- Rear half of the bell-shaped skirt of a robot figure. Fitters take it off backward to change batteries. Heights are above the floor, radii from the figure's axis.
- It meets a front half at a seam plane through the axis. The bell's outside radius is about 307 mm at 265 high, 268 at 470, 202 at 700, 144 at 870 and 121 at 959.
- Below, it laps a conical hem of 301 mm radius at 265 high, with foam tape between. Above, the trunk starts at 960.
- The front half carries strips that reach 24 mm behind the seam, with M4 threads 12 mm behind it at 330, 595 and 860 high, on both sides.
- A square-cornered hatch, 240 x 380 mm, lies flush in its back from 315 to 695 high.
- Battery corners reach 278 mm from the axis at 344 high.
- Knocks from shoes and chairs; wiped daily.
- 150 a year.

This is a large curved cover that carries only itself and a hatch. At 150 a year it is formed from ABS sheet over a half-bell tool, trimmed, routed and painted. Half a bell has no undercut when it is drawn off backward, and the same direction lets the finished half leave the standing robot.

The wall is 3 mm. That leaves about 3 mm between skirt and hem for the squeezed foam tape. The top edge stops at 959 mm, so the skirt doesn't rub on the trunk, and each seam edge is trimmed 0.15 mm short of the middle plane so that the halves close.

Six holes of 5.5 mm take the M4 seam screws, square to the surface. Their play covers the scatter of a formed and trimmed shell.

The hatch opening is 1.5 mm larger than the hatch all round. Its corners have a radius of 4.5 mm, which a router can cut and which the hatch's square corners still clear.

The model, in build123d:

```python
"""Skirt back. It comes off for the batteries."""

import functools
from build123d import *

WALL = 3
TRIM = 6                    # a half shell is formed this far past its seam, and trimmed
BUTT = 0.15                 # a half shell is trimmed this far short of its seam
SKIRT_Z, WAIST_Z = 265, 960
SKIRT_PROFILE = [(311, SKIRT_Z - 4 * TRIM), (268, 470), (202, 700), (144, 870), (118, WAIST_Z + 2 * TRIM)]  # radius, height
SKIRT_FLOAT = 1
SKIRT_TOP = WAIST_Z - SKIRT_FLOAT
STRIP_HALF = 24
SEAM_SCREW_Z = (330, 595, 860)
HATCH_W, HATCH_Z0, HATCH_Z1 = 240, 315, 695
HATCH_GAP = 1.5
HATCH_OPENING_R = 4.5
CLEAR = {3: 3.4, 4: 4.5, 5: 5.5, 6: 6.6}                    # clearance holes, ISO 273
LOW = (Align.CENTER, Align.CENTER, Align.MIN)
FAR = 2000


def under_flank(flank, count, wall):
    """Points (r, z) that lie wall under the flank of a bell, up to the underside of its flat top."""
    points = [flank @ (k / count) + (flank % (k / count)).cross(Vector(0, 1, 0)) * wall for k in range(count + 1)]
    way, top = flank % 1, (flank @ 1).Z - wall
    points[-1] += way * ((top - points[-1].Z) / way.Z)
    return [(p.X, p.Z) for p in points]


def skirt_rings(wall=0):
    return under_flank(Edge.make_spline([(r, 0, z) for r, z in SKIRT_PROFILE]), 12, wall)


@functools.cache
def skirt_skin(wall=0):
    """The bell, drawn on past its rim and its waist."""
    with BuildPart() as bell:
        for r, z in skirt_rings(wall):
            with BuildSketch(Plane.XY.offset(z)):
                Circle(r)
        loft()
    return bell.part


def hatch_outline(grow=0, corner=0):
    with BuildSketch() as hatch:
        with Locations((0, (HATCH_Z0 + HATCH_Z1) / 2)):
            Rectangle(HATCH_W + 2 * grow, HATCH_Z1 - HATCH_Z0 + 2 * grow)
        if corner:
            fillet(hatch.vertices(), corner)
    return hatch.sketch


def facing(y):
    """A plane across Y whose own x and y are the robot's X and Z; it looks forward."""
    return Plane.XZ.offset(-y)


def on_skin(skin, inside, way):
    """Where a line from inside leaves a skin; Z points outward."""
    point, normal = max(skin.find_intersection_points(Axis(inside, way)), key=lambda hit: hit[0].dot(Vector(way)))
    return Plane(point, x_dir=Vector(0, 0, 1).cross(normal), z_dir=normal).location


@functools.cache
def seam_screw_places(sides=((1, 1), (-1, 1))):
    """sides: the signs of x and y. The screws are in the back half."""
    return [on_skin(skirt_skin(), (0, v * STRIP_HALF / 2, z), (u, 0, 0)) for u, v in sides for z in SEAM_SCREW_Z]


def skirt_half(side):
    """Both halves come off with the rest of the robot standing."""
    with BuildPart() as half:
        with Locations((0, side * (FAR / 2 + BUTT), SKIRT_Z)):
            Box(FAR, FAR, SKIRT_TOP - SKIRT_Z, align=LOW)
        add(skirt_skin(), mode=Mode.INTERSECT)
        add(skirt_skin(WALL), mode=Mode.SUBTRACT)
    return half.part


with BuildPart() as back:
    add(skirt_half(1))
    extrude(facing(0) * hatch_outline(HATCH_GAP, HATCH_OPENING_R), FAR, dir=(0, 1, 0), mode=Mode.SUBTRACT)
    with Locations(*seam_screw_places()):
        Hole(CLEAR[5] / 2, 2 * WALL)

result = back.part
```
